This wheel drives the toothed rubber track of a window robot, at 40 rpm with 0.3 N m and 0.8 N m at peak. The belt is 16 mm wide with a 5 mm pitch; its teeth are 2.6 mm wide at the root, 1.7 mm at the tip and 1.2 mm high, and 20 of them make a turn, with the belt's inner face at 15.5 mm radius and its tread at 19 mm, on the glass. Along the axle from the belt's middle, the case's walls are at ±9.8 mm. A square shaft enters from the minus side, 6 mm across at -9.6 and tapering to 5.6 mm at +9.4; its corners are rounded, with a radius of 0.6 mm at -9.6 and 0.4 mm at +9.4. On the plus side a separate ring with a 24.96 mm spigot, 2.5 mm long, plugs in and guides the belt's edge. The chamber is damp; 100,000 a year.

Acetal suits a wheel that rubs on a belt and on its case in damp air. Moulding gives all 20 tooth gaps at once, each at least 0.1 mm larger than the belt's tooth on every side.

The rim is 16.6 mm wide for the 16 mm belt. Only the minus side has a flange, 17 mm in radius, so the belt slides on from the other side and the mould simply opens. The flange stays 2 mm off the glass.

Deep recesses on both faces leave a 2 mm web and about 1.4 mm of rim under the tooth gaps. The plus recess is 25.2 mm across for the ring's spigot.

The square bore tapers with the shaft at 0.06 mm clearance a side, over almost 19 mm. At 0.8 N m its faces see about 2 MPa on average. The hub is 11 mm across, which keeps 1.3 mm of wall at the square's corners.

The part in CadQuery (millimetres):

```python
"""Drive wheel."""

from math import radians, tan
import cadquery as cq

WALL = 2
FINE_DRAFT = 0.6
BELT_TOOTH = (2.6, 1.7, 1.2)
WHEEL_TEETH, WHEEL_R, WHEEL_HALF, WHEEL_RIM_R, FLANGE_R, FLANGE_T, HUB_HALF = 20, 15.5, 8.3, 12.6, 17, 1, 9.5
DRIVE_HUB = 11
SQUARE = 6


def lean(height, draft=FINE_DRAFT):
    return abs(height) * tan(radians(draft))


def turned(profile):
    """Revolves a profile of (radius, height) about the Z axis."""
    return cq.Workplane("XZ").polyline(profile).close().revolve(360, (0, 0, 0), (0, 1, 0))


def post(diameter, root, tip):
    """A round post that has the diameter at its tip."""
    return turned([(0, root), (diameter / 2 + lean(tip - root), root), (diameter / 2, tip), (0, tip)])


def belt_tooth(grow=0):
    """The corners of one belt tooth, pointing to -x from the wheel's rim at the origin."""
    root, tip, high = BELT_TOOTH
    flank = [(0.5, root / 2 + grow), (-0.3, root / 2 + grow), (-high - grow, tip / 2 + grow)]
    return flank + [(x, -y) for x, y in reversed(flank)]


def track_wheel(hub):
    """A 20-tooth wheel for the 5 mm pitch belt, with one flange."""
    # The tooth gaps have their nominal size at the flange and widen towards the open end
    gap = (
        cq.Workplane("XY", origin=(0, 0, WHEEL_HALF))
        .polyline(belt_tooth(0.1))
        .close()
        .offset2D(lean(2 * WHEEL_HALF), "intersection")
        .extrude(-2 * WHEEL_HALF, taper=FINE_DRAFT)
        .val()
    )
    gaps = (
        cq.Workplane("XY")
        .polarArray(WHEEL_R, 90, 360, WHEEL_TEETH)
        .eachpoint(lambda loc: gap.moved(loc))
    )
    rim = post(2 * (WHEEL_R - lean(2 * WHEEL_HALF)), -WHEEL_HALF, WHEEL_HALF).cut(gaps)
    flange = post(2 * FLANGE_R, -WHEEL_HALF, -WHEEL_HALF - FLANGE_T)

    # Hollows on either side of the web
    lower = post(2 * WHEEL_RIM_R - 0.3, -WHEEL_HALF - FLANGE_T, -WALL / 2)
    upper = turned([
        (0, WHEEL_HALF),
        (WHEEL_RIM_R + 0.3, WHEEL_HALF),
        (WHEEL_RIM_R, WHEEL_HALF - 0.3),
        (WHEEL_RIM_R, WHEEL_HALF - 2.8),
        (WHEEL_RIM_R - 0.1, WALL / 2),
        (0, WALL / 2),
    ])

    body = rim.union(flange).cut(lower).cut(upper)
    for way in (-1, 1):
        body = body.union(post(hub, 0, way * HUB_HALF))
    return body


# Drafted square hole for the drive shaft
square_hole = (
    cq.Workplane("XY", origin=(0, 0, -HUB_HALF))
    .placeSketch(cq.Sketch().rect(SQUARE + 0.12, SQUARE + 0.12).vertices().fillet(0.4))
    .extrude(2 * HUB_HALF, taper=FINE_DRAFT)
)

result = track_wheel(DRIVE_HUB).cut(square_hole)
```
